On each side of a crawler's track wheel, something must close the wheel on its fixed axle, give the seal a surface to run on and take side thrust. That is this part.

Measure outward from the wheel's end face. The axle is 35 in diameter, smooth and hard. An M16 thread in each end reaches in to 17 outward or deeper, and two flats, 28 apart, start 42 outward at one end and 44 at the other. A cassette seal for a 45 shaft, 60 outside, fills the first 12 inward from the end face. Behind it, 14 in, is the face of a bronze thrust flange, 52 in diameter, which turns with the wheel. The bracket that holds the axle begins 46 outward.

When the vehicle skids round, one wheel can push sideways with 11 kN. Wheel, axle and seals should go into the vehicle as one closed unit. Sand and water are all round. We need 168 a year.

All the working surfaces share one axis, so the collar is turned from C45 hollow bar, with seal seat, thrust face and bore cut in one chucking. The nose is then induction hardened and ground, because seal lips and sand would groove soft steel.

The nose is 44.92 in diameter and 15 long. Set 0.3 off the thrust flange, it passes through the seal and ends 1.3 outside the wheel, where the body steps up to 60 and shields the seal.

Overall length is 58.7, which leaves 1 before the bracket. If the collar ever slipped, the bracket would stop it.

It should not slip. The last 20 of the bore is 0.06 tight on the axle. The threads leave the axle hollow there, and the bore's chamfer and the axle's flats take some of the contact: roughly 100 MPa on 2,000 mm², at friction 0.12, holds about 24 kN against 11. The rest of the bore is 0.2 loose, so it slides on easily until the final press.

The model, in FreeCAD:

```python
"""Axle collar. Its hardened nose carries the seal and takes the wheel's thrust. Its tail is pressed on the axle 0.06 tight, which closes the wheel as one unit.
z runs outward from the nose's face, which lies 13.7 inside the wheel's end face."""

import FreeCAD as App
import Part
from FreeCAD import Vector

roller_half = 70
axle_d = 35
saddle_t = 10
collar_play = 1
bush_flange_t = 4
seal_d, seal_bore, seal_w, bush_depth = 60, 45, 12, 18
collar_nose_d, collar_nose_l, collar_grip = seal_bore - 0.08, seal_w + 3, 20
beam_half = 126


def about_z(points):
    """The half section of a round piece, from (radius, z) corners."""
    corners = [Vector(r, 0, z) for r, z in points]
    return Part.Face(Part.makePolygon(corners + corners[:1]))


collar_l = beam_half - saddle_t - collar_play - roller_half + bush_depth - bush_flange_t - 0.3

bore, grip, nose, step = axle_d / 2 + 0.1, axle_d / 2 - 0.03, collar_nose_d / 2, collar_l - collar_grip
collar = about_z([(bore + 0.5, 0), (nose - 0.6, 0), (nose, 1.5), (nose, collar_nose_l), (seal_d / 2, collar_nose_l), (seal_d / 2, collar_l - 1), (seal_d / 2 - 1, collar_l),
                  (grip + 0.5, collar_l), (grip, collar_l - 0.5), (grip, step), (bore, step - 2), (bore, 0.5)]).revolve(Vector(0, 0, 0), Vector(0, 0, 1), 360)

result = collar
Part.show(result)
```
